Eight gears a year are needed for the last stage of a crawler's track drive, each turning a 20 mm shaft through a 6 x 6 x 32 mm key. Measured from the face of a 6004 ball bearing, whose inner ring the gear must press on, the shaft's shoulder is at 41.4 mm. The mating gear is hardened, module 2 with 92 teeth, 167 mm away, and its teeth lie from 23.4 to 41.4 mm. A bearing retainer with a 37 mm bore lies between 0 and 3 mm, and a driver must reach its three M4 screws, on a 70 mm circle, with the gear in place. The gear runs in oil at 31 rpm, with 70 N m rated and 120 N m at peak.

A centre distance of 167 mm with 92 teeth of module 2 leaves 75 teeth here. At peak the teeth carry 120 / 0.075 = 1.6 kN. Over 18 mm of width that bends them with about 100 MPa. The mate is hard and the drive runs for long periods, so a soft wheel would take most of the wear. I hob it from 16MnCr5, case harden it, and grind the 20 mm bore afterwards to remove the distortion.

A 35 mm hub bridges the space back to the bearing and clears the retainer by 1 mm all round. Its last millimetre narrows to 27 mm, so that it touches only the inner ring. A plain keyway would leave a bridge there of only 0.7 mm, and 0.35 mm at its corners, which would harden right through and could break off into the bearing. So I mill the keyway open outward through this last millimetre, 6 mm wide, before hardening; the rest of the ring still bears. The full 41.4 mm length traps the wheel between bearing and shoulder.

Six 38 mm holes on a 90 mm circle lighten the web and let the driver through to the retainer's screws. They leave 8.5 mm of rim under the teeth.

The model, in CadQuery:

```python
"""Drive wheel. Its origin lies on the bearing."""

import math
import cadquery as cq

CASE_PAD = 20
MODULE = 2
WHEEL_TEETH = 75
GEAR_W = 18
BACKLASH = 0.15
GEAR_MID = 63
GEAR_GAP = 3.2
DRIVE_HUB_D = 35


def polar(r, angle):
    return (r * math.cos(math.radians(angle)), r * math.sin(math.radians(angle)))


def teeth(module, count, backlash, z=0):
    """An involute gear of 20 degrees with a tooth on +x. The hob rounds its roots, which are drawn sharp"""
    pitch, pressure = module * count / 2, math.radians(20)
    base, root, tip = pitch * math.cos(pressure), pitch - 1.25 * module, pitch + module

    def half_tooth(r):
        a = math.acos(base / r)
        return math.degrees((math.pi * module / 2 - backlash) / (2 * pitch) + math.tan(pressure) - pressure - math.tan(a) + a)

    gear = cq.Workplane("XY", origin=(0, 0, z)).moveTo(*polar(root, -half_tooth(root)))
    for k in range(count):
        a = 360 * k / count
        if k > 0:
            gear = gear.lineTo(*polar(root, a - half_tooth(root)))
        gear = (
            gear.threePointArc(polar(pitch, a - half_tooth(pitch)), polar(tip, a - half_tooth(tip)))
            .lineTo(*polar(tip, a + half_tooth(tip)))
            .threePointArc(polar(pitch, a + half_tooth(pitch)), polar(root, a + half_tooth(root)))
        )
    return gear.close()


def keyway(bore, width, depth, z0, z1):
    """To DIN 6885; the broach leaves R0.25 in its corners, which are drawn sharp"""
    return cq.Workplane("XY", origin=(0, 0, z0)).box(bore / 2 + depth, width, z1 - z0, centered=(False, True, False))


length = GEAR_MID - GEAR_GAP / 2 - CASE_PAD

hub = (
    cq.Workplane("XZ")
    .polyline([
        (0, 0),
        (27 / 2, 0),
        (27 / 2, 1),
        (DRIVE_HUB_D / 2 - 0.5, 1),
        (DRIVE_HUB_D / 2, 1.5),
        (DRIVE_HUB_D / 2, length - GEAR_W),
        (0, length - GEAR_W),
    ])
    .close()
    .revolve(360, (0, 0, 0), (0, 1, 0))
)

wheel = (
    teeth(MODULE, WHEEL_TEETH, BACKLASH, length - GEAR_W)
    .extrude(GEAR_W)
    .union(hub)
    .faces(">Z")
    .workplane(origin=(0, 0, 0))
    .cskHole(20, 21, 90)  # a bore with a lead-in
    .polarArray(90 / 2, 0, 360, 6)
    .hole(38)
    .cut(keyway(20, 6, 2.8, 0, length))
    .cut(keyway(20, 6, 4, 0, 1))  # milled open through the narrow end before hardening, so that no thin bridge is left
)

result = wheel
```
